Seal for a moulded cover on the shoulder of an industrial arm, against dust and splashes (IP54). The cover comes off for cable work.

Positions (u across, v up) are from the shoulder axis, on the casting's milled face.

- Outline of the cover's rim: above v = 0 an arc of 84 mm radius; below it, u from -87 to 60 at v = -70, -79 to 37 at -105, and -57 to 7 at the lower edge, v = -137.
- M4 screws at (-68, -106) and (20, -106). Round each the cover has a solid pad, 7.5 mm across, that stops on the casting and leaves 0.8 mm under the rim. The threads run through the casting's wall and are sealed with threadlocker.
- A third screw, at (17, 62), is held on a post and does not touch the face.
- Under the rim runs a bead, 1 mm wide and 0.3 mm high, 1 mm in from the edge. It keeps the foam pressed where the rim bows, and stops 26 mm from each lower screw and 50 mm from the third.
- Cables fill the middle, which must stay open.
- 1,500 a year.

The pads set the gap, so thickness follows from squeeze: 1.2 mm of foam in 0.8 mm is pressed by a third. That seals a milled face with little force on a plastic rim. Under the narrow bead the gap is 0.5 mm where the rim does not bow, and the foam is pressed by up to 58%.

The part is a single loop, cut from sheet on a steel-rule die. Its edge lies 0.2 mm inside the rim, so no foam shows. The band is 4 mm wide, which leaves the middle to the cables.

The two lower screws stand inside the band, so water that creeps down a screw could get in there. Two ears, 15 mm wide, reach from the band, one round each screw. Their holes are 7.7 mm, so the 7.5 mm pads pass through and clamp on metal. The ears also locate the loop while the cover goes on. The third screw has no face round it for an ear to seal on, yet water can creep down it too: it must get a rubber-bonded sealing washer under its head, 1 mm thick and less than 8.5 mm across, to fit the cover's screw well. Flange sealant can crack the cover's plastic.

CAD program (CadQuery, mm):

```python
"""Column harness gasket."""

import math
import cadquery as cq

SHOULDER_X, SHOULDER_Z = 25, 400


def polar(r, angle):
    return r * math.cos(math.radians(angle)), r * math.sin(math.radians(angle))


DRAFT = 2
COLUMN_ROWS = ((226, -100, 100, 100, 2), (244, -100, 100, 100, 2), (268, -97, 98, 102, 2.25), (295, -88, 96, 107, 3.1), (330, -77, 100, 111, 4.8),
               (365, -70, 112, 113, 6.4), (400, -67, 117, 114, 7))
COLUMN_END = 92
GASKET_T, GASKET_GAP, GASKET_W = 1.2, 0.8, 4  # closed-cell foam: free, squeezed by a third, width of the band
GASKET_EAR = 15
COLUMN_NEAR = 96  # face of the cover
COVER_EDGE = 262
COVER_SCREWS = [(-68, -106), (20, -106)]
COVER_PAD = 7.5  # under each boss, through the gasket, so that the screw clamps solid material


def row_at(rows, s):
    """The row at station s, on curves that pass through the given rows and never overshoot them."""
    rates = [[(v - u) / (b[0] - a[0]) for u, v in zip(a[1:], b[1:])] for a, b in zip(rows, rows[1:])]
    slopes = [[0] * 4, *([2 * p * q / (p + q) if p * q > 0 else 0 for p, q in zip(a, b)] for a, b in zip(rates, rates[1:])), [0] * 4]
    k = min(max(sum(r[0] <= s for r in rows) - 1, 0), len(rows) - 2)
    h = rows[k + 1][0] - rows[k][0]
    t = min(max((s - rows[k][0]) / h, 0), 1)
    return [(1 + 2 * t) * (1 - t) ** 2 * a + t * (1 - t) ** 2 * h * p + t * t * (3 - 2 * t) * b + t * t * (t - 1) * h * q
            for a, b, p, q in zip(rows[k][1:], rows[k + 1][1:], slopes[k], slopes[k + 1])]


def rim(rows, end, edge, face):
    """The outline where a cover meets its casting, on the cover's side plane."""
    edges = []
    height = face + GASKET_GAP
    for s in (edge + 0.5 + (rows[-1][0] - edge - 0.5) * k / 20 for k in range(21)):
        lo, hi, half, n = row_at(rows, s)
        full = (1 - (height / half) ** n) ** (1 / n) * (1 - math.tan(math.radians(DRAFT)) * 2 * height / (hi - lo))
        edges.append((s, (lo + hi) / 2, full * (hi - lo) / 2))
    s, middle, reach = edges[-1]
    arc = [(s + end * full * sine, middle + reach * cosine) for cosine, sine in (polar(1, 10 * k) for k in range(1, 18))]
    flat = [(s, m + r) for s, m, r in edges] + arc + [(s, m - r) for s, m, r in edges[::-1]]
    return [(u - SHOULDER_X, s - SHOULDER_Z) for s, u in flat]


def inset(points, by):
    """A closed outline moved inward; points that a corner swallows are dropped."""
    spots = [cq.Vector(x, y, 0) for x, y in points]
    sides = list(zip(spots, spots[1:] + spots[:1]))
    sense = math.copysign(1, sum(a.cross(b).z for a, b in sides))
    normals = [cq.Vector(0, 0, sense).cross(b - a).normalized() for a, b in sides]
    moved = [p + (m + n) * (by / (1 + m.dot(n))) for p, m, n in zip(spots, normals[-1:] + normals, normals)]
    away = lambda p, a, b: (p - a - (b - a) * min(max((p - a).dot(b - a) / (b - a).dot(b - a), 0), 1)).Length
    return [(p.x, p.y) for p in moved if min(away(p, a, b) for a, b in sides) > 0.9 * by]


outline = inset(rim(COLUMN_ROWS, COLUMN_END, COVER_EDGE, COLUMN_NEAR), 0.2)
hole = COVER_PAD + 0.2

window = cq.Workplane("XY").polyline(inset(outline, GASKET_W)).close().extrude(GASKET_T)
for ear in COVER_SCREWS:
    edge = min(outline, key=lambda p: math.dist(p, ear))
    angle = math.degrees(math.atan2(edge[1] - ear[1], edge[0] - ear[0]))
    dx, dy = polar(10, angle)
    window = window.cut(
        cq.Workplane("XY")
        .pushPoints([(ear[0] + dx, ear[1] + dy)])
        .slot2D(20 + GASKET_EAR, GASKET_EAR, angle)
        .extrude(GASKET_T)
    )
opening = max(window.solids().vals(), key=lambda s: s.Volume())

result = (
    cq.Workplane("XY")
    .polyline(outline)
    .close()
    .extrude(GASKET_T)
    .cut(cq.Workplane(obj=opening))
    .cut(cq.Workplane("XY").pushPoints(COVER_SCREWS).circle(hole / 2).extrude(GASKET_T))
)
```
